A wire rope lifts the square ram of a measuring machine and must pull exactly on its axis. Design what holds the rope inside the ram.

The ram is a tube, 50 square outside and 42 inside, open at the top. Datum: its axis, with z = 0 at the height where the rope is held. The front wall, inner face at y = −21, has two 4.5 mm holes at x = ±6, z = 0. The rope comes from above and ends in an M5 stud, 10 mm long.

A screwdriver has to pass from front to rear through four 9 mm ways at x = ±13, z = ±13; keep them open. Screw heads on the rear wall reach forward to y = 17.

Highest pull is 280 N, when the drive slips. 200 a year.

The rope hangs 21 mm from the wall that carries it, so the anchor is a small bracket: a solid block on the front wall with the stud's thread on the ram's axis. It is sawn from 22 × 16 mm aluminium bar, 28 mm long, then drilled and tapped in a jig. The sawn faces need no milling.

It reaches from the wall to y = 7, leaving 7 mm of metal beyond the axis and 10 mm to the screw heads behind. The 16 mm height keeps the four tool ways open by 0.9 mm at the block's corners; a 20 mm block would cut into them. It also gives the M5 stud its full 10 mm of thread.

The pull tips the block with 280 × 21 = 5,900 N mm. Over half its height, 8 mm, that asks 370 N of each of the two M4 screws, which is little for that size.

The model, in build123d:

```python
"""Rope anchor."""

from functools import cache
from build123d import *

RAM_W = 50
RAM_WALL = 4
ANCHOR_SIZE = (22, 28, 16)
ANCHOR_SCREW_HALF = 6
PITCH = {3: 0.5, 4: 0.7, 5: 0.8, 6: 1, 8: 1.25, 10: 1.5, 12: 1.75}
FRONT = (0, -1, 0)
UP = (0, 0, 1)
BOTH = (-1, 1)
CUT = Mode.SUBTRACT


def facing(point, way):
    """A place at point whose z axis points that way."""
    return Location(Plane(point, z_dir=way))


def block(x0, x1, y0, y1, z0, z1, mode=Mode.ADD):
    with Locations(((x0 + x1) / 2, (y0 + y1) / 2, (z0 + z1) / 2)):
        Box(abs(x1 - x0), abs(y1 - y0), abs(z1 - z0), mode=mode)


def pegs(points, way, d, length, mode=Mode.ADD):
    with Locations(*[facing(p, way) for p in points]):
        Cylinder(d / 2, length, align=(Align.CENTER, Align.CENTER, Align.MIN), mode=mode)


def holes(points, way, d, depth):
    """Holes in a face that looks that way."""
    pegs(points, -Vector(way), d, depth, CUT)


def blind_threads(points, way, d, depth):
    """Tapped holes whose core runs on for three pitches."""
    holes(points, way, d, depth)
    holes(points, way, round(d - PITCH[d], 1), depth + 3 * PITCH[d])


@cache
def make_rope_anchor():  # takes the rope's stud inside the ram; x and y from the ram's axis
    (wide, deep, high), wall = ANCHOR_SIZE, RAM_WALL - RAM_W / 2
    with BuildPart() as anchor:
        block(-wide / 2, wide / 2, wall, wall + deep, -high / 2, high / 2)
        blind_threads([(s * ANCHOR_SCREW_HALF, wall, 0) for s in BOTH], FRONT, 4, 8)
        holes([(0, 0, high / 2)], UP, 5, high)
    return anchor.part


result = make_rope_anchor()
```
